This beam carries the middle finger of a toy hand and, at its sides, both outer fingers. Datum: knuckle axis, mid-plane; x to the wrist, z up; mm.

- Finger: 4.75 eyes, 6.3 to 12.7 off the middle.
- Finger link: 3 thick, at x −22, z −3; its 3.25 eye has a 2.4 mouth.
- Water cylinder: pivot x 54, z 15.3; head 16.4 wide with blind 4.25 eyes, pressed on from above. Its collar, x 13 to 21, has radius 9.7. Thrust 72 N toward the wrist.
- Frame: tilts it 40° in 4.65 slots at x 66.5, z 5, from 4.9 to 11.8 off the middle; the well between is 9.8 wide.
- Lifting sector: 3.8 thick, grips bars at x 59.4–63.4 and 71–74, z 3.5–11.
- Outer fingers' housings: T grooves, x 21–41, slid on from behind; neck 3.8 high at z 15, head z 11.7–18.3, 15.2 to 17.3 out.

Full grip: 4.2 N m at the slots. 100,000 yearly.

The cylinder pushes 15.3 mm above the knuckle, so its 72 N can bend the neck with up to 1.1 N m. There is little height there, because the collar comes down to z 5.6. Two ribs, each 2.2 mm wide, rise from the 2 mm bed to z 5.1. Together with the bed they give about 41 mm³, so the stress is 27 MPa, which ABS bears.

Behind the neck the beam opens into a tray whose walls hold the cylinder's 4 mm stub pins. Each takes 36 N at 4.3 mm from its root, about 25 MPa. Windows under the pins let the mould form them without side cores.

The tail is two 2.5 mm cheeks joined by the sector's two bars, narrow enough for the well, with 4.4 mm trunnions outside. A keel and a thick foot on the rear wall lead the grip's moment from tail to tray. The link's pin is flatted to 2.2 mm, so the link's mouth passes it at one angle only. T rails stand on both sides.

The model, in FreeCAD:

```python
"""Middle carrier."""

import math
import FreeCAD as App
import Part
from FreeCAD import Vector

DRAFT = 1.0  # on every wall that is deeper than SHALLOW
SHALLOW = 3.0
GAP = 0.3  # between faces that pass each other
PIN, SMALL_PIN = 4.0, 3.0
WELL = 4.9
TRUNNION = 4.4
TRUNNION_END = 11.5
TAIL = (66.5, 5)  # the middle carrier's trunnions
TAIL_BARS, TAIL_LOW, TAIL_TOP, BAR_LOW = [(59.4, 63.4), (71, 74)], -1.5, 11, 3.5  # the sector's jaws grip both bars
SLAVE_AT = (54, 15.3)
BED_LOW, BED_TOP, NOSE_HALF, KNUCKLE_PIN = -1.5, 0.5, 6.0, 4.4
NECK_RIB, NECK_TOP, NECK_RUN = (2.6, 4.8), 5.1, (5, 10, 28, 46)  # the faces and top of the ribs under a slave, and where they rise and fall
GIMBAL_FROM = 21
GIMBAL_TO = 41
RAIL_WEB = 3.6
RAIL_T = (15.3, 17.2, 11.8, 15, 18.2)  # neck, face; foot, middle and top of the housing's T rail
NOSE_PIN = (22, -3)
SHELL_HALF = 14.3
LINK = 3.0  # thickness
SIDE = App.Placement(Vector(0, 0, 0), App.Rotation(Vector(1, 0, 0), 90))


def outline(corners, z=0, inset=0):
    """A closed wire at height z through corners (x, y) or (x, y, radius), moved inwards by inset."""
    if sum(a[0] * b[1] - a[1] * b[0] for a, b in zip(corners, corners[1:] + corners[:1])) < 0:
        corners = corners[::-1]
    points, bends = [Vector(c[0], c[1], z) for c in corners], []
    ways = [(b - a).normalize() for a, b in zip(points, points[1:] + points[:1])]
    for k, corner in enumerate(corners):
        u, v = ways[k - 1], ways[k]
        turn = u.x * v.y - u.y * v.x
        point = points[k] + (v - u) * (inset / turn)
        if len(corner) == 2:
            bends.append((point, None, point))
            continue
        radius = corner[2] - math.copysign(inset, turn)
        half = (math.pi - u.getAngle(v)) / 2
        reach = radius / math.tan(half)
        middle = point + (v - u).normalize() * (radius / math.sin(half) - radius)
        bends.append((point - u * reach, middle, point + v * reach))
    edges = []
    for (start, middle, end), following in zip(bends, bends[1:] + bends[:1]):
        if middle is not None:
            edges.append(Part.Arc(start, middle, end).toShape())
        if (following[0] - end).Length > 1e-6:
            edges.append(Part.LineSegment(end, following[0]).toShape())
    return Part.Wire(edges)


def rect(x0, x1, y0, y1, *radius):
    return [(x0, y0, *radius), (x1, y0, *radius), (x1, y1, *radius), (x0, y1, *radius)]


def symmetric(*corners):
    """The corners of the profile whose upper half these corners give."""
    return list(corners) + [(x, -y, *r) for x, y, *r in corners[::-1] if y]


def slab(corners, low, high, plane=App.Placement()):
    solid = Part.Face(outline(corners, low)).extrude(Vector(0, 0, high - low))
    return solid.transformed(plane.toMatrix())


def prism(corners, start, end):
    """An extrusion that narrows from start to end by the draft."""
    depth = abs(end - start)
    if depth <= SHALLOW + 1e-6:
        return slab(corners, min(start, end), max(start, end))
    inset = depth * math.tan(math.radians(DRAFT))
    return Part.makeLoft([outline(corners, start), outline(corners, end, inset)], True, True)


def lens(corners, low, parting, high):
    """An extrusion that is drafted both ways from the mould's parting."""
    return prism(corners, parting, low).fuse(prism(corners, parting, high)).removeSplitter()


def round_bar(a, b, d):
    a, b = Vector(*a), Vector(*b)
    return Part.makeCylinder(d / 2, (b - a).Length, a, b - a)


def join(part, *solids):
    return part.multiFuse(list(solids)).removeSplitter()


def pocket(part, profiles, mouth, floor):
    for corners in profiles:
        part = part.cut(prism(corners, mouth, floor))
    return part.removeSplitter()


def roof(plane, *corners):
    """All that lies under a profile drawn in the side or front view."""
    return slab([*corners, (corners[-1][0], -60), (corners[0][0], -60)], -250, 250, plane)


def carrier_nose():
    """The beam with the knuckle pins, and the fork whose flatted pin the finger link passes only when it is swung right back."""
    (reach, drop), cheek_y = NOSE_PIN, LINK / 2 + GAP
    beam = lens(symmetric((-reach - 4, 3), (-9, 3), (-5.5, NOSE_HALF), (12, NOSE_HALF)), -8, 0, 5)
    nose = beam.common(slab([(-reach - 2.8, drop - 2.6, 2), (-reach - 2.8, drop + 2.6, 2), (-5, 3.2), (8, 3.2), (13, BED_TOP), (13, BED_LOW), (5, -3.2), (-7, -3.2)], -9, 9, SIDE))
    for mouth in (-7, 3):
        nose = pocket(nose, [rect(-reach - 5, -reach + 7, -cheek_y, cheek_y)], mouth, drop)
    flatted = round_bar((-reach, -2.5, drop), (-reach, 2.5, drop), SMALL_PIN).common(slab(rect(-30, 0, -3, 3), drop - 1.1, drop + 1.1))
    nose = join(nose, flatted)
    nose = join(nose, round_bar((0, 2 - SHELL_HALF, 0), (0, SHELL_HALF - 2, 0), KNUCKLE_PIN))
    return pocket(nose, [symmetric((-reach + 8.6, 1.4), (-8, 1.5), (-4.8, 4.3), (-1, 4.3)), rect(1, 8, -4.3, 4.3)], -5.5, 0.4)


def neck_ribs():
    """Two ribs under the slave lead the moment of its thrust from the nose into the bed."""
    (inner, outer), (start, rise, fall, end) = NECK_RIB, NECK_RUN
    top = roof(SIDE, (start, 3), (rise, NECK_TOP), (fall, NECK_TOP), (end, BED_TOP - 0.1))
    return [prism(rect(start, end, way * inner, way * outer), BED_TOP - 0.05, NECK_TOP + 1).common(top) for way in (1, -1)]


def slave_pins(part, relief):
    """The stub pins that a slave swings on, over the relief through which the core forms them."""
    x, z = SLAVE_AT
    part = pocket(part, [rect(x - 2.6, x + 2.6, way * 3.7, way * relief, 0.8) for way in (1, -1)], BED_LOW - 0.1, z)
    return join(part, *[round_bar((x, way * 4.2, z), (x, way * (relief + 0.4), z), PIN) for way in (1, -1)])


neck, face, foot, middle, top = RAIL_T
carrier = carrier_nose()
tray = lens(symmetric((11, 5.8), (22, 13.1), (62, 13.1)), BED_LOW, middle, 21)
tray = tray.common(lens(rect(0, 60.2, -20, 20), BED_LOW, TAIL[1], 21))
tray = tray.common(prism(rect(11.4, 70, -20, 20), BED_LOW, 21))
tray = tray.common(roof(SIDE, (10, 3), (23, 4.5, 3), (27, 20.5), (56.5, 20.5), (58.6, 13), (62, 13)))
carrier = join(carrier, tray)
carrier = pocket(carrier, [symmetric((9, 2.4), (22.6, 11.3), (27, 11.3), (31, 10), (58.8, 10))], 21, BED_TOP)
carrier = join(carrier, *neck_ribs())
# the keel and the thick foot of the rear wall lead the tail's moment into the tray
keel = prism(rect(36, 59, -2, 2), 0, 7).common(roof(SIDE, (35, 0.4), (50, 6.8), (60, 6.8)))
carrier = join(carrier, keel)
carrier = join(carrier, prism(rect(56.4, 59, -11, 11), 0, 7.4))
carrier = slave_pins(carrier, 10.5)
for way in (1, -1):
    # T rails for the gimbal housings
    carrier = join(carrier, slab(rect(GIMBAL_FROM + 5, GIMBAL_TO, way * 12, way * (neck + 0.5)), middle - RAIL_WEB / 2, middle + RAIL_WEB / 2))
    carrier = join(carrier, lens(rect(GIMBAL_FROM, GIMBAL_TO, way * neck, way * face), foot, middle, top))
    # tail and trunnion
    carrier = join(carrier, lens(rect(TAIL_BARS[0][0], TAIL_BARS[1][1], way * 2.1, way * (WELL - GAP)), TAIL_LOW, TAIL[1], TAIL_TOP))
    carrier = join(carrier, round_bar((TAIL[0], way * 3, TAIL[1]), (TAIL[0], way * TRUNNION_END, TAIL[1]), TRUNNION))
carrier = join(carrier, *[lens(rect(x0, x1, -3, 3), BAR_LOW, TAIL[1], TAIL_TOP) for x0, x1 in TAIL_BARS])

result = carrier
Part.show(result)
```
